Each of the four valves on a dispensing head feeds from a 30 ml syringe that stands upright in front of it, held only by the Luer lock at its foot, and something must steady the barrel while an air cap is twisted on. The valve has a round 15 mm neck, the 25 mm barrel's axis is 35 mm ahead of it, and the valve's holder begins 10 mm behind the neck's axis; the valve's air fitting stands beside the neck, from 14 mm to the left of its axis and higher than the clip, and the next valve is 46 mm to the side. A hand on the cap can push the barrel forward with about 50 N at this height, the barrel is changed daily from above, epoxy drips are likely, and 400 are needed a year.

Acetal suits this: it is slightly springy, doesn't scratch the barrel, and epoxy hardly sticks to it. The part is a flat profile, so I laser cut it from 6 mm sheet.

A 15.4 mm hole slips over the valve's neck, and an M3 set screw from the right, away from the air fitting, fixes height and direction. The collar is 27 mm wide, which leaves 0.5 mm to that fitting. In front, a fork with a 25.5 mm bore wraps three quarters of the barrel. Its 18 mm opening is narrower than the barrel, so the barrel can't tip out, and the colour level stays visible.

The fork's arms are 3.75 mm wide. A 50 N push puts 35 N on each lip, and at a lever of 14.6 mm that makes about 37 MPa near the root; acetal yields near 65. The fork is 33 mm wide, leaving 13 mm to the next one. Behind the neck only 1.8 mm of wall fits before the holder, so the set screw should be tightened gently.

CAD program (CadQuery, mm):

```python
"""Syringe clip. A collar on the valve and a fork that steadies the barrel, which its Luer lock holds."""

import cadquery as cq

NEEDLE_Y = 325
SYRINGE_Y = 290
SYRINGE_D = 25
CLIP_T = 6

y = SYRINGE_Y - NEEDLE_Y
collar = cq.Workplane("XY").moveTo(0, 9.5 - 40 / 2).rect(27, 40).extrude(CLIP_T)
part = (
    cq.Workplane("XY")
    .moveTo(0, y)
    .circle(SYRINGE_D / 2 + 4)
    .extrude(CLIP_T)
    .union(collar)
    .moveTo(0, y)
    .circle(SYRINGE_D / 2 + 0.25)
    .cutBlind(CLIP_T)
    .moveTo(0, y - 20 / 2)
    .rect(18, 20)
    .cutBlind(CLIP_T)
    .moveTo(0, 0)
    .circle(7.7)
    .cutBlind(CLIP_T)
)
hole = cq.Workplane("YZ", origin=(13.5, 0, CLIP_T / 2)).circle(3 / 2).extrude(-7)

result = part.cut(hole)
```
